- Hangs a 0.18 kg lidar upside down under a robot's deck, and hides the hole in the shell behind it.
- Datum: the centre of the lidar's upper face; X forward, Z up.
- The lidar's upper face is 60 x 60 mm, with M3 threads at X = ±22, Y = ±13. Two plugs of 9 mm leave its back at Z = -17, Y = ±7, and their cables run on backward.
- The deck's underside is at Z = 15. M4 countersunk screws come through it at X = -25 and 27, Y = ±37.5.
- Behind the lidar the shell has a gap up to 69 mm wide, from Z = -31 to -75. People can see in. The shell's wall slopes back on both sides of the gap, and its inner face is at X = -44.6 where Y = ±40. A screen up to 80 mm wide may stand between X = -45 and -60.
- The view forward and to the sides must stay free.
- 1,000 needed each year.

A hat section does the hanging. Its 52 mm crown lies on the lidar, and its two flanges meet the deck 15 mm above. The heads of the M3 screws fit in that height. The hat is 68 mm long and 92 mm across the flanges, where M4 clinch nuts in 5.4 mm holes take the deck's screws.

The same 2 mm 5052 sheet runs back and folds down at X = -47 as the screen, so no second piece is needed. The tail is 40 mm wide at first and widens to 80 mm from Z = -22 to -79, which overlaps the gap by at least 5 mm each side, 9 mm above and 4 mm below. A 28 x 12 mm slot at Z = -17 lets both cables through.

It is laser-cut, folded and powder-coated black, because the screen shows through the shell. Nothing stands ahead of the lidar or beside it in the scan's height.

CAD program (build123d, mm):

```python
"""Lidar bracket. Hangs the lidar under the deck; its tail screens the gap in the shell behind the lidar."""

from build123d import *

SIDES = (1, -1)  # left, right
CLEAR = {3: 3.4, 4: 4.5, 5: 5.5, 6: 6.6}  # ISO 273 medium
CLINCH_HOLE = {4: 5.4, 5: 6.4}
BODY_R = 250
HEIGHT = 311
LIDAR_X = 192
DECK_T = 3
DECK_Z = HEIGHT - DECK_T
LIDAR_HANGERS = [(x, s * 37.5) for x in (167, 219) for s in SIDES]
LIDAR_TOP = 293
LIDAR_TIP_Z = 214
LIDAR_HOLES = (44, 26)
LIDAR_PLUG_Z = 276
BAFFLE_X = 143
SENSOR_SHEET = 2


def grid(pitch, x=0, y=0):
    """The four corners of a hole pattern about (x, y)."""
    return [(x + k * pitch[0] / 2, y + s * pitch[1] / 2) for k in SIDES for s in SIDES]


def nearest(sketch, point):
    return sketch.vertices().sort_by_distance(Vector(point))[0]


def bent_section(plane, t, *points):
    """Sheet t thick, to the left of the line through the points, bent at an inside radius of t."""
    face = [Vector(p) for p in points]
    lefts = [(b - a).normalized().rotate(Axis.Z, 90) for a, b in zip(face, face[1:])]
    back = [p + (m + n) * (t / (1 + m.dot(n))) for p, m, n in zip(face, lefts[:1] + lefts, lefts + lefts[-1:])]
    with BuildSketch(plane) as section:
        Polygon(*face, *back[::-1], align=None)
        for p, q, m, n in zip(face[1:], back[1:], lefts, lefts[1:]):
            outer, inner = (p, q) if m.cross(n).Z > 0 else (q, p)
            fillet(nearest(section, inner), t)
            fillet(nearest(section, outer), 2 * t)
    return section.sketch


def circles(plane, d, points):
    with BuildSketch(plane) as pattern:
        with Locations(*points):
            Circle(d / 2)
    return pattern.sketch


def pierce(d, points, plane=Plane.XY):
    """Holes right through the piece in hand."""
    extrude(circles(plane, d, points), amount=2 * BODY_R, both=True, mode=Mode.SUBTRACT)


def block(xs, ys, zs, mode=Mode.ADD):
    with Locations(tuple(sum(span) / 2 for span in (xs, ys, zs))):
        Box(*(abs(b - a) for a, b in (xs, ys, zs)), mode=mode)


t, rise, tail = SENSOR_SHEET, DECK_Z - LIDAR_TOP - SENSOR_SHEET, BAFFLE_X + SENSOR_SHEET - LIDAR_X
with BuildPart() as bracket:
    extrude(bent_section(Plane.YZ, t, (-46, rise), (-26, rise), (-26, 0), (26, 0), (26, rise), (46, rise)), amount=34, both=True)
    extrude(bent_section(Plane.XZ, t, (tail, LIDAR_TIP_Z - LIDAR_TOP), (tail, 0), (0, 0)), amount=20, both=True)
    block((tail - t, tail), (-40, 40), (LIDAR_TIP_Z - LIDAR_TOP, -22))
    pierce(CLINCH_HOLE[4], [(x - LIDAR_X, y) for x, y in LIDAR_HANGERS])
    pierce(CLEAR[3], grid(LIDAR_HOLES))
    with BuildSketch(Plane.YZ.offset(tail)):
        with Locations((0, LIDAR_PLUG_Z - LIDAR_TOP)):
            SlotOverall(28, 12)
    extrude(amount=-t, mode=Mode.SUBTRACT)

result = bracket.part
```
